In a steam cleaner's cabinet, an upright wall has to steady the water tank and keep splashes from the burner and electrics behind it. Take as datum the middle of the wall's foot on the steel deck, at its tank-side face. The tank is 330 mm wide, stands on the deck against this face and weighs about 23 kg full. Two straps hold it, with M6 bolts 177 mm to either side at heights of 130 and 280 mm; their feet reach 188 mm out. From 485 mm up, the tank passes rearwards over the wall. On the rear face sits a control cover, 372 mm wide over its feet and reaching from 310 to 450 mm high. It is held by two M6 weld studs, 174 mm to either side at 380 mm height; two more at that height, 145 mm to either side, hold the mounting rail under it. An M6 earth stud stands on the same face, 130 mm to the left of the middle at 280 mm. A 10 mm steam pipe drops 216 mm to the right of the middle and 31 mm ahead of the face, and needs steadying at 300 mm height. The shop makes 300 a year.

The deck carries the tank's weight, so the wall only has to stop it tipping and hold the controls. Folded DC01 sheet of 1.5 mm is enough, laser-cut and powder coated together with the base it is welded to.

The height is 460 mm: 10 above the control cover and 25 below the tank's overhang. The width is 384 mm, which leaves the strap feet on flat metal, just short of the bends. Both upright edges are folded 30 mm towards the tank. These lips stiffen the wall and pass beside the tank with about 25 mm to spare.

An M6 thread would get only one and a half turns in this sheet, so the four strap holes are 8.7 mm and take clinch nuts. A fifth such hole, in the right lip at 300 mm, takes a standoff for the steam pipe's clip. The five studs are welded to the rear face before coating and need no holes, so the program leaves them out.

CAD program (CadQuery, mm):

```python
"""Bulkhead, laid with its tank side down.

The origin is the middle of the foot at the tank-side face. Seen from the tank,
x runs to the left, y up the wall and z to the rear, so the right lip is at negative x.
"""

import cadquery as cq

WALL_T = 1.5
CLINCH_HOLE = 8.7
GROOVE_ZS = {"water": (130, 280), "diesel": (190, 385)}
PAD_T = 6
WALL_ARCH = (300, 30, 8)
WALL_W = 384
WALL_ZS = {"water": (0, 460), "diesel": (-PAD_T, 591)}
WALL_LIP = 30
STRAP_BOLTS = 354
CLIP_AT = (15, 300)

STRAP_HOLES = {k: [(s * STRAP_BOLTS / 2, z) for s in (-1, 1) for z in zs] for k, zs in GROOVE_ZS.items()}


def channel(width, height, radius):
    """Block the length of the wall, standing on the lips' free edges, with its two long top edges rounded."""
    y0, y1 = WALL_ZS[tank]
    return (
        cq.Workplane("XY", origin=(0, y0, WALL_T - WALL_LIP))
        .box(width, y1 - y0, height, centered=(True, False, False))
        .edges("|Y and >Z")
        .fillet(radius)
    )


tank = "water"

# Sheet with both long edges folded down (inside radius WALL_T)
wall = channel(WALL_W, WALL_LIP, 2 * WALL_T).cut(
    channel(WALL_W - 2 * WALL_T, WALL_LIP - WALL_T, WALL_T)
)

wall = wall.cut(
    cq.Workplane("XY")
    .pushPoints(STRAP_HOLES[tank])
    .circle(CLINCH_HOLE / 2)
    .extrude(12, both=True)
)

if tank == "water":
    wall = wall.cut(
        cq.Workplane("YZ", origin=(WALL_T - WALL_W / 2, CLIP_AT[1], -CLIP_AT[0]))
        .circle(CLINCH_HOLE / 2)
        .extrude(12, both=True)
    )
else:
    span, rise, radius = WALL_ARCH
    wall = wall.cut(
        cq.Workplane("XY", origin=(0, -PAD_T, 0))
        .rect(span, 2 * rise)
        .extrude(WALL_T)
        .edges("|Z")
        .fillet(radius)
    )

result = wall
```
